The radio receiver and control board of a combat robot sit in an open tray. Please design its cover, which keeps swarf and loose wires off the board. One a year.

Datum: centre of the tray's floor, on its underside.
- Tray: 104 mm in x, 58 mm in y. Only its two ends are folded up, to 38 mm, with square corners. The long sides and the top are open.
- Four pillars with M3 threads stand at x = −40 and +22 mm, y = −21 and +21 mm. Their tops are 39.6 mm up.
- All leads leave through a notch in the end at −x, which must stay free.

The tray hangs on rubber mounts, and knocks reach 40 g. The cover must not short a circuit or screen the radio, and it comes off for repairs.

Polycarbonate insulates, lets radio through and doesn't shatter. Since the tray has its own ends, the cover needs only a top and two long sides. It is one piece of 3 mm sheet, cut flat and folded hot along two lines, which needs no mould.

Inside it is 59 mm wide, 0.5 mm clear of the tray on each side. The sides reach down to the underside of the tray's floor, so only that 0.5 mm slit beside the floor is left along the board. The ends stay open, and the notch for the leads is untouched.

The top rests on the four pillars, 1.6 mm above the tray's ends. The inside fold radius is 3 mm, just small enough to pass the square corners of those ends.

The cover weighs about 52.4 g, so 40 g pulls on it with 21 N, or 5 N per M3 screw. The holes are 3.4 mm.

The part in FreeCAD (millimetres):

```python
"""Box lid. The origin is the middle of its top's underside, 39.6 mm above the brief's datum."""

import math

import FreeCAD as App
import Part
from FreeCAD import Vector

CLEAR = {3: 3.4, 4: 4.5, 5: 5.5, 6: 6.6, 8: 9, 10: 11, 12: 13.5}  # ISO 273 medium
BASE_TOP = 27
BOX = (104, 58, 38)
BOX_T = 3
BOX_BEND = 3
MOUNT_H = 15
BOX_Z, LID_PLAY = BASE_TOP + MOUNT_H, 0.5
BOARD_T = 1.6
BOARD_X = -9
BOARD_HOLES = [(x, y) for x in (-31, 31) for y in (-21, 21)]
STANDOFFS = [(BOARD_X + x, y) for x, y in BOARD_HOLES]
STANDOFF_L = 10
PILLAR_L = 25
BOARD_Z = BOX_Z + BOX_T + STANDOFF_L
LID_Z = BOARD_Z + BOARD_T + PILLAR_L


def channel_section(width, height, thickness, radius):
    """A U of that inner width that stands on y = 0, open upward, height over all."""
    inner = width / 2
    outer = inner + thickness
    cx, cy = inner - radius, thickness + radius  # centre of the bends

    def line(x1, y1, x2, y2):
        return Part.LineSegment(Vector(x1, y1, 0), Vector(x2, y2, 0)).toShape()

    def bend(side, r):
        d = r * math.sqrt(0.5)
        return Part.Arc(
            Vector(side * (cx + r), cy, 0),
            Vector(side * (cx + d), cy - d, 0),
            Vector(side * cx, cy - r, 0),
        ).toShape()

    edges = [
        line(outer, height, outer, cy),
        bend(1, radius + thickness),
        line(cx, 0, -cx, 0),
        bend(-1, radius + thickness),
        line(-outer, cy, -outer, height),
        line(-outer, height, -inner, height),
        line(-inner, height, -inner, cy),
        bend(-1, radius),
        line(-cx, thickness, cx, thickness),
        bend(1, radius),
        line(inner, cy, inner, height),
        line(inner, height, outer, height),
    ]
    return Part.Face(Part.Wire(edges))


section = channel_section(BOX[1] + 2 * LID_PLAY, LID_Z + BOX_T - BOX_Z, BOX_T, BOX_BEND)
section.Placement = App.Placement(
    Vector(BOX[0] / 2, 0, BOX_T),
    App.Rotation(Vector(0, 1, 0), Vector(0, 0, -1), Vector(-1, 0, 0), "ZXY"),
)
lid = section.extrude(Vector(-BOX[0], 0, 0))
holes = [Part.makeCylinder(CLEAR[3] / 2, BOX_T + 2, Vector(x, y, -1)) for x, y in STANDOFFS]
lid = lid.cut(holes)

result = lid
Part.show(result)
```
